A greased ball screw in a worn, outdoor device must be kept free of water and grit. Please design its flexible cover.

Zero is the shoulder on the drive housing, and we measure down along the screw. Below the shoulder is a round seat, 27 mm in diameter and 4 long. The ball nut and the ram under it are both 22 mm in diameter; with the ram fully out, the nut starts at 17 and meets the ram at 35, a joint that should be covered too. The ram moves straight up by 14.3 mm, and by 15.5 when it squeezes its end stop. It doesn't turn.

There is room for 35 mm in diameter down to 28, narrowing to 31 at 39, and only 27 below that. The cover should add next to no force; air can leave it upward, past the screw and through the housing's bearings. It works from 0 to 45 °C outside, warmer near the motor. 500 a year.

Grease on the inside points to nitrile rubber, and a stroke of 15.5 mm in 31 mm of free length to folds. Plain nitrile cracks outdoors where it is stretched, so the grade must be one protected against ozone. There are five crests of 29.1 mm and four roots of 24.9 mm inside, so as moulded the roots clear the 22 mm nut by 1.4 mm. Over the crests it measures 30.8 mm, inside the 35 allowed and the 33 left at the lowest crest. At the end stop each wall, 3.8 mm long round its bends, reaches at most 3.5 mm from root to crest instead of 2.1. If root and crest give way alike, 0.7 mm is left at the nut, and the crests grow to 32.2 mm, where 35 are free.

The folds are about 0.85 mm thick. Ten such walls make 8.5 mm when shut, well under the 15.5 mm that are left at the end stop, so the ram never works against solid rubber. Nor does it work against shut-in air, which leaves through the housing.

In sharp creases, rubber that bends at every step splits early. So each fold is rounded, by 0.5 mm on its hollow side and 1.35 mm on the other, which keeps the wall even. The bends at the cuffs are rounded alike.

The cuffs are moulded 0.8 mm under their seats, at 26.2 and 21.2 mm, and grip by 3 to 4 % of stretch. The lower one sits from 36 to 40 mm, on the ram, and so covers the nut's joint.

It is pressed round a mandrel and stripped off it, the wide end last. The roots then stretch by 17 % over the mandrel's crests, which this rubber allows.

The model, in build123d:

```python
"""Bellows. As moulded: both cuffs are stretched onto their seats, and bonded. z points up, and z = 0 lies 7 mm above the housing's shoulder."""

from build123d import *

NUT_TOP = -24
NUT_D = 22
NUT_BODY = 18
HOUSING_FOOT = -7
SPIGOT_END = -11
SPIGOT_D = 27
BELLOWS_WALL, BELLOWS_CUFF, BELLOWS_ROOT, BELLOWS_CREST, BELLOWS_FOLDS, BELLOWS_GRIP = 0.8, 4, 12, 14.7, 5, 0.4
BELLOWS_END = NUT_TOP - NUT_BODY - 5
BEND_HOLLOW, BEND_OUTER = 0.5, 1.35  # radii on the two sides of each bend, which keep the wall even


def bellows_bore():
    start, end = SPIGOT_END - 1, BELLOWS_END + BELLOWS_CUFF + 1
    folds = [(BELLOWS_ROOT if k % 2 else BELLOWS_CREST, start - 2 + (end - start + 2) * k / (2 * BELLOWS_FOLDS - 1)) for k in range(2 * BELLOWS_FOLDS - 1)]
    upper, lower = SPIGOT_D / 2 - BELLOWS_GRIP, NUT_D / 2 - BELLOWS_GRIP
    return [(upper, HOUSING_FOOT), (upper, start), *folds, (lower, end - 1), (lower, BELLOWS_END)]


def outside(bore):
    return [(r + BELLOWS_WALL * 1.4, z) for r, z in bore]


outline = bellows_bore() + outside(reversed(bellows_bore()))
roots, crests = bellows_bore()[1:-1:2], bellows_bore()[2:-1:2]  # the bends at the cuffs count as roots

with BuildPart() as part:
    with BuildSketch(Plane.XZ) as section:
        Polygon(*outline, align=None)
        for corners, radius in ((crests + outside(roots), BEND_HOLLOW), (roots + outside(crests), BEND_OUTER)):
            fillet([section.vertices().sort_by_distance(corner)[0] for corner in corners], radius)
    revolve(axis=Axis.Z)

result = part.part
```
